Your part is a small pinion near the motor end of a steering servo's gear train. It turns on a fixed hardened pin, 1.785 mm thick, at up to 2,770 rpm in grease.

Heights are in millimetres from the pinion's lower end. A bush carries that end, with its top at z-0.05. Another gear on the same pin starts at z3.25.

A brass wheel drives it. The wheel is 1.0 thick, from z0.1 to 1.1, has a plain 3.4 bore, and must be fixed to the pinion for good.

The pinion drives a second brass wheel at 9.5 centres: module 0.3, 53 teeth, 25°, shift -0.88, from z1.5 to 2.8. The ratio is 4.82:1. A knock on the car's wheels sends 0.04 N m back through it.

We need 100,000 a year.

With 53 teeth opposite, the ratio asks for 11. So few teeth need a positive shift, here +0.55, which thickens them at the root. The root circle is then 2.88 mm, and a 1.8 mm bore leaves a rim of 0.54 mm.

At the knock the teeth carry about 25 N, or 25 / (1.3 x 0.3 x 0.3) = 214 MPa before the thin rim is counted. I estimate 300 MPa with it. Heat-treated 42CrMo4 has ample reserve and needs no hardening after cutting.

The pinion is 3.2 mm long, 0.05 mm short of the gear above. Its lower 1.1 mm is turned down to 3.44 mm, and the hob runs through it. What remains of the teeth bites into the wheel's 3.4 mm bore, so no key is needed. The press closes the pinion's own bore by about 0.01 mm, which would leave only 0.005 mm of its 0.015 mm play on the pin. So the 1.8 mm reamer must be passed through it again once the wheel is on. The spigot stands 0.1 mm below the wheel, so the small steel end rubs on the bush and the wheel stays clear.

CAD program (CadQuery, mm):

```python
"""First pinion."""

import math
import cadquery as cq

module, count, shift, trim, backlash = 0.3, 11, 0.55, 0.04, 0.02
pressure_angle = 25  # for strong roots
first_face = 1.0
first_bore = 3.4
first_press = 0.04
first_pinion_l = 3.2
spigot_proud = 0.1
edge_break = 0.1
pin_bore = 1.8

tip_d = module * (count + 2 + 2 * shift) - 2 * trim


def tooth_outline():
    """Involute teeth, one of them on +x. They reach just past the blank, whose rim forms the tips."""
    angle, pitch = math.radians(pressure_angle), 2 * math.pi / count
    pitch_r = module * count / 2
    base_r, root_r, out_r = pitch_r * math.cos(angle), pitch_r - module * (1.25 - shift), tip_d / 2 + 0.01
    thickness = module * (math.pi / 2 + 2 * shift * math.tan(angle)) - backlash
    start_r = max(base_r, root_r)

    def half(r):
        roll = math.acos(min(base_r / r, 1))
        return thickness / (2 * pitch_r) + math.tan(angle) - angle - math.tan(roll) + roll

    def at(r, turn):
        return r * math.cos(turn), r * math.sin(turn)

    flank = [start_r + (out_r - start_r) * (i / 4) ** 1.5 for i in range(5)]
    foot = half(start_r)
    outline = cq.Workplane("XY").moveTo(*at(root_r, -foot))
    for k in range(count):
        turn = k * pitch
        rising = [at(r, turn - half(r)) for r in flank]
        falling = [at(r, turn + half(r)) for r in reversed(flank)]
        if root_r < start_r:
            outline = outline.lineTo(*rising[0])
        outline = (
            outline.spline(rising[1:], includeCurrent=True)
            .threePointArc(at(out_r, turn), falling[0])
            .spline(falling[1:], includeCurrent=True)
        )
        if root_r < start_r:
            outline = outline.lineTo(*at(root_r, turn + foot))
        outline = outline.threePointArc(at(root_r, turn + pitch / 2), at(root_r, turn + pitch - foot))
    return outline.close()


length = first_pinion_l
spigot_r = (first_bore + first_press) / 2
spigot_l = first_face + spigot_proud
tip_r = tip_d / 2
bore_r = pin_bore / 2

# (radius, z) corners of the blank, whose lower end is turned down to a toothed spigot for its wheel
profile = [
    (spigot_r - edge_break, 0),
    (spigot_r, edge_break),
    (spigot_r, spigot_l),
    (tip_r, spigot_l),
    (tip_r, length - edge_break),
    (tip_r - edge_break, length),
    (bore_r + edge_break, length),
    (bore_r, length - edge_break),
    (bore_r, edge_break),
    (bore_r + edge_break, 0),
]
blank = cq.Workplane("XZ").polyline(profile).close().revolve(360, (0, 0, 0), (0, 1, 0))

result = blank.intersect(tooth_outline().extrude(length))
```
